- Couples a router's carriage plate to the horizontal lead screw behind it.
- Datum: screw axis, and the carriage's vertical centre line.
- The plate's rear face is 10.5 mm in front of the axis. It has four M4 threads: 5 and 17 mm to the right of the centre line, 20 mm above and below the axis.
- Nut: flange 27 mm wide, 17 mm over its flats; 13 mm spigot, 2 mm long; two M3 screws 11 mm above and below the axis. It seats 22 mm right of the centre line, facing right.
- The 10 mm screw passes right through.
- Thrust up to 130 N in both directions.
- A cable pillar stands 42.5 mm above the axis on the centre line.
- An M4 cap head, 7 mm wide and 4 mm high, stands on the plate's rear face 30.5 mm below the axis and 10 mm right of the centre line.
- Ten a year, in dust.

The thrust acts 10.5 mm off the plate: 130 x 10.5 = 1.4 N m. Over screws 12 mm apart that pulls about 57 N on each of two, which a printed base can carry with washers under the heads.

I print it in PETG, standing on end with the nut's seat uppermost. The seat is then a clean top layer, square to the bore.

The base is 52 mm high and 8 mm thick. A boss 30 mm wide rises from it to 21 mm, so it is centred on the axis. One 13.3 mm bore runs the full 22 mm length: it locates the nut's spigot with 0.3 mm of play and clears the screw, and it leaves 3.8 mm of wall toward the plate. The M3 inserts sit in holes 8 mm deep either side of it, with 2 mm of boss outside them.

The part in build123d (millimetres):

```python
"""X nut holder. The screw runs along z; the nut seats on the upper end, the carriage plate lies at -y."""

from build123d import *

CLEAR = {2: 2.4, 3: 3.4, 4: 4.5, 5: 5.5, 6: 6.6}  # clearance holes
INSERT_L = {3: 6, 4: 8, 5: 10}  # heat-set inserts, in holes of d + 1
LEAD_IN = 0.5
NUT_HOLES = 22
NUT_BODY = 13
X_SCREW_Y = 14.5
PLATE_T = 8
X_HOLDER_L, X_HOLDER_H, X_HOLDER_BOSS, X_HOLDER_BASE, X_HOLDER_T, X_HOLDER_HOLES = 22, 52, 30, 8, 21, (12, 40)
RIGHT = (1, 0, 0)
REAR = (0, 1, 0)
FRONT = (0, -1, 0)
UP = (0, 0, 1)


def place(origin, z=UP, x=None):
    """A place at origin, with its own z and x along the given directions."""
    return Plane(origin, x_dir=x or (REAR if abs(z[0]) > 0.99 else RIGHT), z_dir=z).location


def grid(dx, dy, x=0, y=0):
    """The corners of a rectangle about (x, y)."""
    return [(x + i * dx / 2, y + j * dy / 2) for i in (-1, 1) for j in (-1, 1)]


def seat(d, depth):
    """The room of a round seat with its lead-in, down from z = 0."""
    with BuildPart(mode=Mode.PRIVATE) as room:
        with BuildSketch(Plane.XZ):
            Polygon((0, 0), (0, -depth), (d / 2, -depth), (d / 2, -LEAD_IN), (d / 2 + LEAD_IN, 0), align=None)
        revolve(axis=Axis.Z)
    return room.part


PLATE_HOLDER_HOLES = grid(*X_HOLDER_HOLES, X_HOLDER_L / 2)

floor = PLATE_T / 2 - X_SCREW_Y
with BuildPart() as holder:
    with BuildSketch():
        with Locations((0, floor)):
            Rectangle(X_HOLDER_H, X_HOLDER_BASE, align=(Align.CENTER, Align.MIN))
            Rectangle(X_HOLDER_BOSS, X_HOLDER_T, align=(Align.CENTER, Align.MIN))
    extrude(amount=X_HOLDER_L)
    with Locations((0, 0, X_HOLDER_L)):
        add(seat(NUT_BODY + 0.3, X_HOLDER_L), mode=Mode.SUBTRACT)
        with GridLocations(NUT_HOLES, 0, 2, 1):
            Hole(4 / 2, INSERT_L[3] + 2)
    with Locations(*[place((x, floor, z), FRONT) for z, x in PLATE_HOLDER_HOLES]):
        Hole(CLEAR[4] / 2, X_HOLDER_BASE)

result = holder.part
```
